A wheel hub runs on two ball bearings, 20 × 47 × 14 mm, on a fixed 20 mm axle. A nut at the axle's end clamps the stack against a shoulder. Something must pass that clamp from one inner ring to the other, so that tightening the nut does not squeeze the balls.

- Datum: the inner bearing's outboard face.
- The outer bearing's facing side lies 26 mm away, set by shoulders in the hub.
- The inner rings are 28.6 mm across outside.
- Between the bearings the hub's bore is 41 mm, and it turns.
- Clamp force: up to 10 kN.
- Grease and some damp. 40 a year.

Length is the one size that matters. It must equal the 26 mm between the hub's shoulders: a shorter piece would let the nut pull the inner rings together and load the balls sideways.

The outside is 27 mm, just under the inner rings' 28.6 mm, so it touches only the rings that stand still and clears the turning hub by 7 mm all round. The bore is 20.25 mm, which slides over the 20 mm axle without locating on it.

After the 0.5 mm chamfers about 176 mm² of face is left, so 10 kN gives 57 MPa. Plain S235 does that. The piece is turned from bar, with both faces square to the bore, and zinc plated against damp.

The model, in CadQuery:

```python
"""Hub spacer."""

import cadquery as cq

RIM_FACE = 24
HUB_IN, HUB_FACE = 46, 80 + RIM_FACE  # places along the axle: its shoulder, and the hub's face for the wheel; two bearings and a 4 mm setback take 32 between them
HUB_SPACER = 27, 20.25, HUB_FACE - HUB_IN - 32  # outside diameter, bore, length

outside, bore, long = HUB_SPACER

result = (
    cq.Workplane("XY")
    .circle(outside / 2)
    .circle(bore / 2)
    .extrude(long)
    .faces("<Z or >Z")
    .edges()
    .chamfer(0.5)  # a lead-in chamfer on every free edge
)
```
